Two gears of a steering servo turn one above the other on this fixed pin, at up to 490 and 7,100 rpm, in grease. Heights are from the bottom of the lower bush, which has a 2.0 mm bore, is 2.0 mm long and must hold the pin still. The gears have 2.000 mm bores and fill the space from 2.0 to 11.7 mm. An upper bush with the same bore lies at 11.7 to 13.7 mm in a cover that is lowered over the pin last; the blind hole above it ends at 14.2 mm. At stall the upper gear pushes sideways with 368 N at 7.1 mm and 140 N at 10.5 mm, roughly in the same direction. Free play at the gears adds to play in the steering. 4,000 pins a year.

Bending decides the material. With both pushes taken as point loads between the bush faces, the moment is about 980 N mm. On a 1.992 mm shank that is 1,260 MPa, too much for a soft steel. Hardened 100Cr6 bears it, and it also gives the gears a hard running surface. The pin is turned, hardened and ground.

It has two diameters. The foot is 2.01 mm over 1.9 mm of length and is pressed into the lower bush, so the pin stands still. The shank is 1.992 mm, which gives the gears 0.008 mm of play and lets the cover's bush slide on.

The pin is 14.0 mm long, so it passes right through the upper bush and still has 0.2 mm to the end of the blind hole. A 0.3 mm chamfer at the tip guides gears and cover, and one of 0.2 mm at the foot starts the press fit.

CAD program (FreeCAD, mm):

```python
"""Centre pin."""

import FreeCAD as App
import Part
from FreeCAD import Vector

LIGHT_PRESS = 0.01
SLIP = 0.008  # the shank is this much under the 2.0 mm bores: the lower limit of g6
LEAD_IN, MID_LEAD_IN, SMALL_LEAD_IN = 0.3, 0.2, 0.1
PINION_Z = {0: 12.2, 1: 12.2, 2: 16.4, 3: 15.1}
PIN_D = 2.0
PIN_TOP = 24.2
BUSH_L = 2.0
DECK_BUSH_Z = PINION_Z[1] - BUSH_L
CENTRE_PIN_L = PIN_TOP - DECK_BUSH_Z
PIN_FOOT_L = BUSH_L - SMALL_LEAD_IN


def half_section(*corners):
    """Half of a round piece's section, as (diameter, height) corners."""
    points = [Vector(d / 2, 0, z) for d, z in corners]
    return Part.Face(Part.makePolygon(points + points[:1]))


length = CENTRE_PIN_L

foot, shank = PIN_D + LIGHT_PRESS, PIN_D - SLIP
section = half_section((0, 0), (foot - 2 * MID_LEAD_IN, 0), (foot, MID_LEAD_IN), (foot, PIN_FOOT_L), (shank, PIN_FOOT_L),
                       (shank, length - LEAD_IN), (shank - 2 * LEAD_IN, length), (0, length))
pin = section.revolve(Vector(0, 0, 0), Vector(0, 0, 1), 360)

result = pin
Part.show(result)
```
